A vacuum valve is shut by a strong spring, and users open its actuator with hand tools. One nut has to clamp the piston to the stem and also keep the spring caged when the cylinder is taken off. Heights are from the washer under the nut, with the valve shut.

- Stem: stainless, M6 × 1, threaded up to 37.8 mm. The washer is 10 mm wide. Tightening torque is 3 N m.
- Spring cup: it holds the spring's upper end. Its floor lies from 28.3 to 30.3 mm and has an 11 mm hole; above the floor the cup is 15.5 mm wide inside. The nut must catch the floor once the cup has risen 2 mm. The spring then pushes with 168 N, at 3.5 N/mm.
- In use, nut and stem rise 10 mm through the cup, which stays still. The cylinder's end is at 49.3 mm.
- Unscrewing must let the spring down to 40 N or less before the thread lets go.
- Bake 150 °C, when the nut reaches about 140 °C; 300 a year.

Clamping at the washer and catching a cup some 30 mm higher calls for a long sleeve with a collar. The 10 mm shank slides through the cup's 11 mm hole. A 13 mm collar starts at 32.3 mm, 2 mm above the cup's floor, and overlaps the hole by 1 mm all round. It bears 168 N on 38 mm², or 4.4 MPa.

The thread fills only the lowest 12 mm; above it the bore is 6.5 mm and clears the stem. The thread therefore holds for about 37 mm of unwinding, and the spring falls to 168 − 3.5 × 37 = 38 N. With the thread at the top, the nut would let go after 12 mm, with 126 N left.

A 10 mm hexagon, 4 mm high, tops the collar, where a socket fits inside the cup. The whole nut is 37.8 mm long and stays 1.5 mm short of the cylinder's end at full lift.

Brass does not gall on a stainless thread and cuts freely. The nut is turned from bar and tapped, and its hexagon is milled.

The model, in CadQuery:

```python
"""Piston nut."""

import math

import cadquery as cq

EDGE = 0.3  # broken edges
RING_AT = 52
RING_T = 9.5
RIM_PROUD = 0.3
THREAD_D = 6
BONNET_T = 15.2
CYLINDER_H = 68
SPIGOT_H = 5
END_T = 3
PISTON_H = 15.5
PISTON_GAP = 2
CUP_DEEP = 7.5
CAGE_GAP = 2
GUIDE_H = 21
GUIDE_FLOOR = 2
NUT_D, NUT_BORE, NUT_THREAD, NUT_COLLAR_D, NUT_COLLAR_T, NUT_AF, NUT_HEX_H = 10, 6.5, 12, 13, 1.5, 10, 4
WASHER_T = 0.7
PLATE_AT = RING_AT + RING_T
BONNET_AT = PLATE_AT + RIM_PROUD
CYLINDER_AT = BONNET_AT + BONNET_T
PISTON_AT = CYLINDER_AT + SPIGOT_H + PISTON_GAP
SPRING_AT = PISTON_AT + PISTON_H - CUP_DEEP
POCKET_DEEP = CYLINDER_H - END_T
GUIDE_AT, NUT_AT = CYLINDER_AT + POCKET_DEEP - GUIDE_H, SPRING_AT + WASHER_T
NUT_SHANK = GUIDE_AT + GUIDE_FLOOR + CAGE_GAP - NUT_AT
NUT_L = NUT_SHANK + NUT_COLLAR_T + NUT_HEX_H

hexagon = (
    cq.Workplane("XY", origin=(0, 0, NUT_L))
    .polygon(6, NUT_AF / math.cos(math.pi / 6))
    .extrude(-NUT_HEX_H)
)

# a sleeve: a push of 40 N starts it on the stem, and it winds the spring down
nut = (
    cq.Workplane("XY")
    .circle(NUT_D / 2)
    .extrude(NUT_SHANK)
    .faces("<Z")
    .edges()
    .chamfer(EDGE)
    .faces(">Z")
    .workplane()
    .circle(NUT_COLLAR_D / 2)
    .extrude(NUT_COLLAR_T)
    .union(hexagon)
    .faces(">Z")
    .workplane()
    .cboreHole(THREAD_D, NUT_BORE, NUT_L - NUT_THREAD)
)

result = nut
```
